Please design the piece that keeps a cart's driven wheel on its shaft. A key carries the torque, so this piece only stops the wheel from sliding off.

The shaft is 30 mm across and ends 1 mm inside the hub's outer face, with an M8 thread, 24 mm deep, in its centre. The hub's face is a ring, 30 mm inside and 45 mm outside. Behind the wheel the shaft has a collar.

Scraping along a kerb pulls the wheel outwards with up to 1 kN. The cart passes close to people and gateposts, so nothing may stand out more than 10 mm from the hub or catch on clothes. Rain and road salt are normal. Two go on each cart, 10 a year.

A plain disc does it, 45 mm across to match the hub and 7 mm thick. The shaft ends 1 mm short of the hub's face, so the disc bears on the hub and not on the shaft. Tightening the screw therefore clamps the wheel against the shaft's collar, without end play. The wheel is driven both ways and could work the screw loose, so the screw is set with medium thread locker.

The single central hole is 9 mm, countersunk for an M8 head. The countersink is 4.5 mm deep and leaves 2.5 mm of full metal under it. The head lies flush, and the whole piece stands out 7 mm. The outer edges are broken by 0.5 mm.

It is made from 6061-T6 bar on the lathe: drilled, countersunk and parted off. At 1 kN the load is small for an M8 screw, so steel would add only weight and rust.

The model, in build123d:

```python
"""Hub cap."""

from math import radians, sin, tan
from typing import NamedTuple
from build123d import *

Z = Vector(0, 0, 1)
CLEARANCE = {3: 3.4, 4: 4.5, 5: 5.5, 6: 6.6, 8: 9, 10: 11}
SUNK_HEAD = 2.24
DRILL_POINT = 118
HUB_CAP = (45, 7)


class Bore(NamedTuple):
    """A machined hole. kind: drill, flat, tap or ream; d is cut to size_depth, its pilot to depth; sink: countersink diameter."""

    at: Vector
    along: Vector
    kind: str
    d: float
    size_depth: float
    depth: float
    pitch: float = 0
    sink: float = 0
    through: bool = False

    @property
    def pilot(self):
        return {"drill": self.d, "flat": self.d, "tap": round(self.d - self.pitch + 0.001, 1), "ream": self.d - 0.3}[self.kind]


def drilled(at, along, d, depth, through=True):
    return Bore(Vector(at), along, "drill", d, depth, depth, through=through)


def clear(at, along, m, depth):
    return drilled(at, along, CLEARANCE[m], depth)


def sunk(at, along, m, depth):
    return clear(at, along, m, depth)._replace(sink=SUNK_HEAD * m)


def drill(holes):
    """Takes the holes out of the part that is being built."""
    for layer in range(3):
        tools = []
        for h in holes:
            place, lead = Plane(h.at, z_dir=h.along), 0.01
            if layer == 0 and h.sink:
                tools.append(Solid.make_cone(h.sink / 2 + lead, h.pilot / 2, (h.sink - h.pilot) / 2 + lead, place.offset(-lead)))
            elif layer == 1:
                tools.append(Solid.make_cylinder(h.d / 2, h.size_depth + lead + lead * h.through, place.offset(-lead)))
            elif layer == 2 and not h.through and h.kind != "flat":
                tip = h.depth + h.pilot / 2 / tan(radians(DRILL_POINT / 2))
                section = Face(Wire.make_polygon([(0, 0, 0), (h.pilot / 2, 0, 0), (h.pilot / 2, 0, h.depth), (0, 0, tip)]))
                tools.append(place * Solid.revolve(section, 360, Axis.Z))
        if tools:
            add(tools, mode=Mode.SUBTRACT)


def finished(builder, holes=(), **facts):
    """The part, carrying what its programs need: its holes, and its blank, section, steps or folds."""
    part = builder.part
    part.holes, part.facts = list(holes), facts
    return part


def path(points, closed=True):
    """Edges through (x, y) or (x, y, corner radius)."""
    corners, ends = [Vector(*p[:2]) for p in points], []
    for k, (here, given) in enumerate(zip(corners, points)):
        if len(given) < 3 or not given[2]:
            ends.append([here])
            continue
        back, on = (corners[k - 1] - here).normalized(), (corners[(k + 1) % len(corners)] - here).normalized()
        half = radians(back.get_angle(on)) / 2
        reach = given[2] / tan(half)
        ends.append([here + back * reach, here + (back + on).normalized() * (given[2] / sin(half) - given[2]), here + on * reach])
    edges = []
    for k, end in enumerate(ends):
        if len(end) == 3:
            edges.append(Edge.make_three_point_arc(*end))
        following = ends[(k + 1) % len(ends)][0]
        if (closed or k < len(ends) - 1) and (following - end[-1]).length > 1e-6:
            edges.append(Edge.make_line(end[-1], following))
    return edges


def outline(points):
    face = Face(Wire(path(points)))
    return face if face.normal_at().Z > 0 else -face


def stepped(steps, chamfer=0.5, bore=0, start=0):
    """Half the section of a turned piece, as (r, z): steps are (diameter, length), and their outer corners are broken."""
    points, z = [], start
    for k, (d, length) in enumerate(steps):
        before, after = steps[k - 1][0] if k else 0, steps[k + 1][0] if k + 1 < len(steps) else 0
        points += [(d / 2 - chamfer, z), (d / 2, z + chamfer)] if d - before > 2 * chamfer + 0.5 else [(d / 2, z)]
        z += length
        points += [(d / 2, z - chamfer), (d / 2 - chamfer, z)] if d - after > 2 * chamfer + 0.5 else [(d / 2, z)]
    return [(bore / 2, start), *points, (bore / 2, z)]


def spin_round(points):
    """Revolves half a section (r, z) about z, in the part that is being built."""
    revolve(Plane.XZ * outline(points), Axis.Z)


steps = [HUB_CAP]
holes = [sunk((0, 0, HUB_CAP[1]), -Z, 8, HUB_CAP[1])]
chamfer = 0.5

with BuildPart() as p:
    spin_round(stepped(steps, chamfer))
    drill(holes)

result = finished(p, holes, steps=steps, chamfer=chamfer)
```
